Two live 12 V screw heads sit in a pocket under a plastic tray, facing the metal panel that the tray is screwed to. This part covers them.

1. The pocket, measured at the tray's underside, is 18.6 x 6.6 mm with 3 mm corner radii. It narrows inward by 1° a side.
2. The heads are 5.5 mm across and 12 mm apart. Their faces lie 2.1 mm above the panel.
3. The part keeps swarf off the heads and leaves the screws no room to back out.
4. It stays in the pocket, without glue, until the tray is mounted, and must not hold the tray off the panel.
5. The screws can reach 110 °C.
6. 200,000 are needed a year.

Silicone insulates, stands 110 °C and gives enough to be held by its own squeeze. The part is flat, so it is cut from 2 mm strip on a steel-rule die, a cheap tool for 200,000 pieces.

The outline is the pocket's, grown by 0.3 mm a side to 19.2 x 7.2 mm with 3.3 mm corners. That interference holds the plug until the panel closes the pocket. At 2 mm thick it nearly fills the 2.1 mm under the heads, so a loosening screw meets the plug almost at once. The squeeze swells it by about 0.2 mm, and the room round the heads takes this up, so the tray still sits flat. One plug covers both heads, so there is one piece to press in for each pocket.

CAD program (OpenSCAD, mm):

```openscad
// Insulating plug. Pressed into the pocket under the tray and trapped there by the panel, it covers the two screw heads and keeps the screws from backing out.

$fn = 96;

PEDESTAL_RECESS_W = 6.6;
PEDESTAL_RECESS_R = 3;
PLUG_T = 2;  // a plug fills the gap between the live screw heads and the panel
PLUG_SQUEEZE = 0.3;
FIXING_Y = 6;

module plate(length, width, radius) {
    offset(r = radius)
        square([length - 2 * radius, width - 2 * radius], center = true);
}

module pedestal_recess(grow = 0) {
    width = PEDESTAL_RECESS_W + 2 * grow;
    plate(width, 2 * FIXING_Y + width, PEDESTAL_RECESS_R + grow);
}

linear_extrude(PLUG_T)
    pedestal_recess(PLUG_SQUEEZE);
```
